- Turns an encoder with a servo motor's shaft, one to one and without backlash, though the two shafts are not quite in line.
- The shaft ends are 18 mm across and face each other 4 mm apart. Datum: the common axis.
- Each has a slot across its full face, 5 ± 0.02 wide and 3.3 deep, with a 0.4 mm lead-in. The two slots stand at 90°.
- The motor shaft also has a 9 mm centre hole, which breaks its slot's walls near the middle.
- The motor shaft grows about 0.1 mm towards the encoder when warm.
- 3000 rpm, both ways, with quick reversals; the encoder's spindle is light.
- Hot, dry and closed in. It must drop in by hand when an encoder is changed.
- 30,000 a year.

A sliding cross piece takes up offset without turning one shaft against the other. It is moulded in PPS-GF40, which stays stiff when hot: an 18 mm disc, 3 mm thick, with a 3 mm tongue on each face at right angles. In the 4 mm gap it has 1 mm of float, ten times the shaft's growth.

Soft fingers alone would let the encoder lag, so each tongue has two solid pads on one flank, starting 5.5 mm out, beyond the centre hole. Two prongs, 0.9 mm thick, press from the other flank and keep the pads on the wall.

The prongs stand 0.08 mm over the slot. With 0.05 mm of moulding tolerance and 0.02 mm on the slot, they always bend, by 0.01 to 0.15 mm. At 0.15 mm the root strain is about 3 × 0.9 × 0.15 / (2 × 3.5²) = 1.7 %, near the plastic's limit, so that extreme must be tested.

The disc is notched over the prongs, so a plain two-part mould forms them.

CAD program (build123d, mm):

```python
"""Coupling slider. A disc with a tongue on each face. Two solid pads on one flank carry the torque both ways; the prongs only keep them on the slot's wall."""

import math
from build123d import *

CHAMFER = 0.5
COUPLING_D = 18
SLOT_W = 5
SLIDER_T = 3
SLIDER_BORE = 2.5
TONGUE_W = 4.8
TONGUE_H = 3
TONGUE_LEAD, PAD_START = (0.4, 0.6), 5.5
PRONG_T, SLIT_W, SLIT_START, CROWN_AT, CROWN_R, CROWN_NIP = 0.9, 1, 4.2, 7.7, 0.5, 0.08  # two prongs press each tongue on to its pads


def slope(angle):
    return math.tan(math.radians(angle))


def half_section(points):
    """A closed outline of (radius, z), to be revolved."""
    with BuildSketch(Plane.XZ) as section:
        Polygon(*points, align=None)
    return section.sketch


def peg(diameter, start, end, draft):
    """A cone from z = start, where it has that diameter, to z = end; it narrows by the draft."""
    narrow = diameter / 2 - abs(end - start) * slope(draft)
    with BuildPart() as cone:
        revolve(half_section([(0, start), (diameter / 2, start), (narrow, end), (0, end)]), Axis.Z)
    return cone.part


SLIT_Y = TONGUE_W / 2 - PRONG_T - SLIT_W
TONGUE_PLACES = (Location(), Location((0, 0, SLIDER_T), (180, 0, 90)))


def prong_notches():
    """What the slider's disc leaves open over the two prongs of its lower tongue."""
    with BuildPart() as notches:
        with BuildSketch():
            with Locations((0, SLIT_Y)):
                with GridLocations(COUPLING_D + 2 * SLIT_START, 0, 2, 1):
                    RectangleRounded(COUPLING_D, SLOT_W / 2 + CHAMFER - SLIT_Y, 0.45, align=(Align.CENTER, Align.MIN))
        extrude(amount=SLIDER_T)
    return notches.part


inward, along = TONGUE_LEAD
with BuildPart() as tongue:
    with BuildSketch():
        Rectangle(COUPLING_D, TONGUE_W)
        with GridLocations(COUPLING_D + 2 * PAD_START, 0, 2, 1):
            Rectangle(COUPLING_D, SLOT_W / 2, align=(Align.CENTER, Align.MAX))
        with Locations(*[(side * CROWN_AT, SLOT_W / 2 + CROWN_NIP - CROWN_R) for side in (-1, 1)]):
            Circle(CROWN_R)
        with Locations((0, SLIT_Y + SLIT_W / 2)):
            with GridLocations(COUPLING_D + 2 * SLIT_START, 0, 2, 1):
                RectangleRounded(COUPLING_D, SLIT_W, 0.45, mode=Mode.SUBTRACT)
        Circle(COUPLING_D / 2, mode=Mode.INTERSECT)
    extrude(amount=-TONGUE_H)
    # lead-ins, which run out past the pads and the crowns
    side = [(SLOT_W / 2 + inward, 0), (SLOT_W / 2 + inward, 2 * along - TONGUE_H), (SLOT_W / 2 - inward, -TONGUE_H)]
    with BuildSketch(Plane.YZ):
        Polygon(*side, *[(-y, z) for y, z in side[::-1]], align=None)
    extrude(amount=COUPLING_D, both=True, mode=Mode.INTERSECT)
with BuildPart() as slider:
    Cylinder(COUPLING_D / 2, SLIDER_T, align=(Align.CENTER, Align.CENTER, Align.MIN))
    with Locations(*TONGUE_PLACES):
        add(prong_notches(), mode=Mode.SUBTRACT)
        add(tongue.part)
    for end in (-TONGUE_H, SLIDER_T + TONGUE_H):
        add(peg(SLIDER_BORE, end, SLIDER_T / 2, 1), mode=Mode.SUBTRACT)

result = slider.part
```
